A child's prosthetic hand has its control board in the back of the palm, and this part closes that space against splashes and carries an outer shell that hangs on magnets. Counted from the wrist, sideways toward the thumb, and up from the hand's axis, the palm's rim lies at 7 mm height from 6 to 63.5 mm, with a rear wall behind it that rises to about 19 mm, a bay 50 mm wide sunk into its front to 4 mm height from 57.3 mm on, and M2 inserts at 9.6 mm, ±20.5 and at 59.7 mm, ±27.6, for 6 mm screws; leads rise to 13.5 mm, four wires, in eyes with 1.8 mm crimps, leave forward at 5 mm height, ±7.3 and ±21.9, and a lamp at (42, −9) and a trimmer at (54.5, −19.3) need access. The shell's four stepped 6 × 3 mm magnets face down at 17.6 mm height, at 26 and 52 mm, ±10, in bosses that reach down to 16.4 mm round a 9.1 mm bore, and each pulls with 7 N.

Height decides this part. The leads reach 13.5 mm and the shell's bosses come down to 16.4 mm, so a 1.6 mm roof from 14.5 to 16.1 mm fits between them.

Four posts rise from the roof to 17.6 mm to meet the shell's magnets. Each magnet goes in from inside, and its shoulder bears on a 1.15 mm lip, so the 7 N pull can't draw it out. Its face lies 0.15 mm below the post's end, which keeps the pair from striking.

The screw heads sit at 9.6 mm, 2.6 mm above the rim, which gives a 6 mm screw the full 3 mm of its insert.

A lip along each side reaches 1.5 mm into the palm; it locates the cover and turns splashes. At the front a skirt hangs down, slotted for the four wires. Lamp and trimmer have 3 mm holes that take bungs.

It's printed in ABS with the posts up, on support: the skirt hangs 2.8 mm below the rim and the lips 1.5 mm, and the roof spans about 50 mm.

The model, in CadQuery:

```python
"""Core cover."""

import math
import cadquery as cq

FAR, LIP, LEAD_IN = 90, 0.8, 0.4
M2_CLEAR = 2.4
M2_HEAD_ROOM = 4.6
BOND = 0.2
MAGNET_D, MAGNET_H, MAGNET_STEP_D, MAGNET_STEP_H, MAGNET_GAP = 6, 3, 4.5, 1, 0.15  # the gap keeps a pair from striking each other
MAGNET_POCKET = MAGNET_D + BOND
MAGNET_WINDOW = MAGNET_STEP_D + BOND
POST_D = 8.6
JOINT_PLAY = 0.3
FINGER_PITCH = 14.6
FINGERS = {"index": 1.5 * FINGER_PITCH, "middle": 0.5 * FINGER_PITCH, "ring": -0.5 * FINGER_PITCH, "little": -1.5 * FINGER_PITCH}
HAND_ROWS = [(-1, 17.2, 17.6, -18.6, 2, 2, 0, 0), (6, 24.2, 21.5, -18.4, 2.2, 2.3, 0, 2), (13, 28.8, 23, -17.6, 2.5, 2.9, 0, 4), (24, 31, 23.4, -16.6, 2.8, 3.7, 0, 5), (42, 30.4, 22.6, -16, 3, 4, 0, 5), (64, 33.2, 21, -16, 3.4, 4, 0, 5), (85, 35.4, 18.2, -15, 3.7, 4, 0, 5)]
CORE_IN = 1.9
CORE_WALL = 1.7
REAR_WALL, COVER_SEAT, COVER_TOP, COVER_END = 6, 7, 16.1, 63.5
EYE_X = 59.7
EYE_Z = 4
EYE_D = 4.4
CRIMP_D = 1.8
EYE_BAY_W = 50
COVER_SCREWS = [(9.6, 20.5), (9.6, -20.5), (EYE_X, 27.6), (EYE_X, -27.6)]
COVER_SCREW_Z = 9.6
COVER_WALL = 1.6
COVER_HOLE = 3
COVER_LIP_X, COVER_LIP_H, COVER_LIP_T = (14, 55), 1.5, 1
HAND_MAGNETS, HAND_MAGNET_Z = [(x, y) for x in (26, 52) for y in (10, -10)], 17.6
TRIMMER_AT, LAMP_AT = (54.5, -19.3), (42, -9)


def smooth(rows, s):
    """The row at s on a curve through rows that never overshoots them; the first number of a row is its place."""
    k = min(max(sum(r[0] <= s for r in rows) - 1, 0), len(rows) - 2)
    rates = [[(v - u) / (b[0] - a[0]) for u, v in zip(a, b)] for a, b in zip(rows, rows[1:])]
    slopes = [rates[0], *([2 * p * q / (p + q) if p * q > 0 else 0 for p, q in zip(a, b)] for a, b in zip(rates, rates[1:])), rates[-1]]
    h = rows[k + 1][0] - rows[k][0]
    t = (s - rows[k][0]) / h
    return [(1 + 2 * t) * (1 - t) ** 2 * a + t * (1 - t) ** 2 * h * p + t * t * (3 - 2 * t) * b + t * t * (t - 1) * h * q for a, b, p, q in zip(rows[k], rows[k + 1], slopes[k], slopes[k + 1])]


def section(x, half, top, bottom, n_top, n_bottom, side, mid, count=24):
    """A closed outline across X; fullness 2 is an ellipse, 4 nearly square."""
    fine = []
    for k in range(721):
        angle = math.radians(k / 2 - 90)
        c, s = math.cos(angle), math.sin(angle)
        n, high = (n_top, top - mid) if s > 0 else (n_bottom, mid - bottom)
        r = (abs(c) ** n + abs(s) ** n) ** (-1 / n)
        fine.append(cq.Vector(x, side + half * r * c, mid + high * r * s))
    run = [0]
    for a, b in zip(fine, fine[1:]):
        run.append(run[-1] + (b - a).Length)
    points = []
    for k in range(count):
        s = run[-1] * k / count
        i = sum(r <= s for r in run) - 1
        points.append(fine[i] + (fine[i + 1] - fine[i]) * ((s - run[i]) / (run[i + 1] - run[i])))
    return cq.Wire.assembleEdges([cq.Edge.makeSpline(points, periodic=True, parameters=list(range(count + 1)))])


def section_at(rows, x, grow):
    """The outline at x of a skin through rows, grown or shrunk all round."""
    row, ahead = smooth(rows, x), smooth(rows, x + 0.1)
    for i, way in ((1, 1), (2, 1), (3, -1)):
        row[i] += way * grow * math.hypot(1, (ahead[i] - row[i]) / 0.1)
    return section(*row)


def skin(rows, grow=0.0, count=14):
    """A smooth solid along X through rows."""
    wires = [section_at(rows, rows[0][0] + (rows[-1][0] - rows[0][0]) * k / (count - 1), grow) for k in range(count)]
    return cq.Workplane(obj=cq.Solid.makeLoft(wires))


def lip_prism(rows, x, grow, length):
    """A straight run of a skin's outline at x; it squares an edge that would end as a feather."""
    prism = cq.Solid.extrudeLinear(section_at(rows, x, grow), [], cq.Vector(length, 0, 0))
    return cq.Workplane(obj=prism).translate((-length / 2, 0, 0))


def hand_skin(grow=0.0):
    return skin(HAND_ROWS, grow)


def brick(xs, ys, zs):
    """A box between two values on each axis."""
    size = [abs(b - a) for a, b in (xs, ys, zs)]
    return cq.Workplane("XY", origin=(min(xs), min(ys), min(zs))).box(*size, centered=False)


def both(size):
    return -size / 2, size / 2


def round_z(d, zs, places):
    """Upright cylinders between two heights."""
    return cq.Workplane("XY", origin=(0, 0, zs[0])).pushPoints(places).circle(d / 2).extrude(zs[1] - zs[0])


def magnet_posts(body, places, foot, face):
    """Each magnet goes in from the foot of its post, inside the screwed case, and its shoulder bears on the post's lip."""
    body = (
        body.union(round_z(POST_D, (foot, face), places))
        .cut(round_z(MAGNET_POCKET, (foot, face - MAGNET_GAP - MAGNET_STEP_H), places))
        .cut(round_z(MAGNET_WINDOW, (foot, face), places))
    )
    for x, y in places:
        body = body.cut(cq.Solid.makeCone(MAGNET_POCKET / 2 + 0.3, MAGNET_POCKET / 2 - 0.1, 0.4, cq.Vector(x, y, foot)))
    return body


lip = -CORE_IN - CORE_WALL - JOINT_PLAY
cover = hand_skin(-CORE_IN).intersect(brick((REAR_WALL + 0.2, COVER_END), both(FAR), (COVER_SEAT, COVER_TOP)))
room = hand_skin(-CORE_IN - COVER_WALL).intersect(brick((0, COVER_END - COVER_WALL), both(FAR), (0, COVER_TOP - COVER_WALL)))
for x, y in COVER_SCREWS:
    room = room.cut(brick((x - M2_HEAD_ROOM / 2 - 1.2, x + M2_HEAD_ROOM / 2 + 1.2), (y - math.copysign(M2_HEAD_ROOM / 2 + 1, y), 2 * y), both(FAR)))
cover = cover.cut(room.cut(brick(COVER_LIP_X, both(FAR), (-1, COVER_SEAT + COVER_LIP_T))))
cover = cover.cut(
    lip_prism(HAND_ROWS, REAR_WALL + 0.2 + LIP, -CORE_IN - COVER_WALL, 3).intersect(
        brick(both(FAR), both(2 * COVER_SCREWS[0][1] - M2_HEAD_ROOM - 2), (0, COVER_TOP - COVER_WALL))
    )
)

# a lip along each side locates the cover and turns splashes, as does the skirt over the wire eyes
cover = cover.union(hand_skin(lip).intersect(brick(COVER_LIP_X, both(FAR), (COVER_SEAT - COVER_LIP_H, COVER_SEAT))))
cover = cover.cut(hand_skin(lip - COVER_LIP_T).intersect(brick(COVER_LIP_X, both(FAR), (0, COVER_SEAT + 2 * COVER_LIP_T))))
cover = cover.union(brick((COVER_END - 1.3, COVER_END), both(EYE_BAY_W - 2 * JOINT_PLAY), (EYE_Z + 0.2, COVER_SEAT)))
for y in FINGERS.values():
    cover = cover.cut(brick((EYE_X, FAR), (y - EYE_D / 2, y + EYE_D / 2), (EYE_Z, EYE_Z + CRIMP_D + 0.4)))

cover = cover.cut(round_z(M2_CLEAR, (0, FAR), COVER_SCREWS))
cover = cover.cut(round_z(M2_HEAD_ROOM, (COVER_SCREW_Z, FAR), COVER_SCREWS))
for x, y in COVER_SCREWS:
    cover = cover.cut(brick((x - M2_HEAD_ROOM / 2, x + M2_HEAD_ROOM / 2), (y, 2 * y), (COVER_SCREW_Z, FAR)))

cover = magnet_posts(cover, HAND_MAGNETS, HAND_MAGNET_Z - MAGNET_GAP - MAGNET_H - LEAD_IN, HAND_MAGNET_Z)
cover = cover.cut(round_z(COVER_HOLE, (0, FAR), [TRIMMER_AT, LAMP_AT]))

result = cover
```
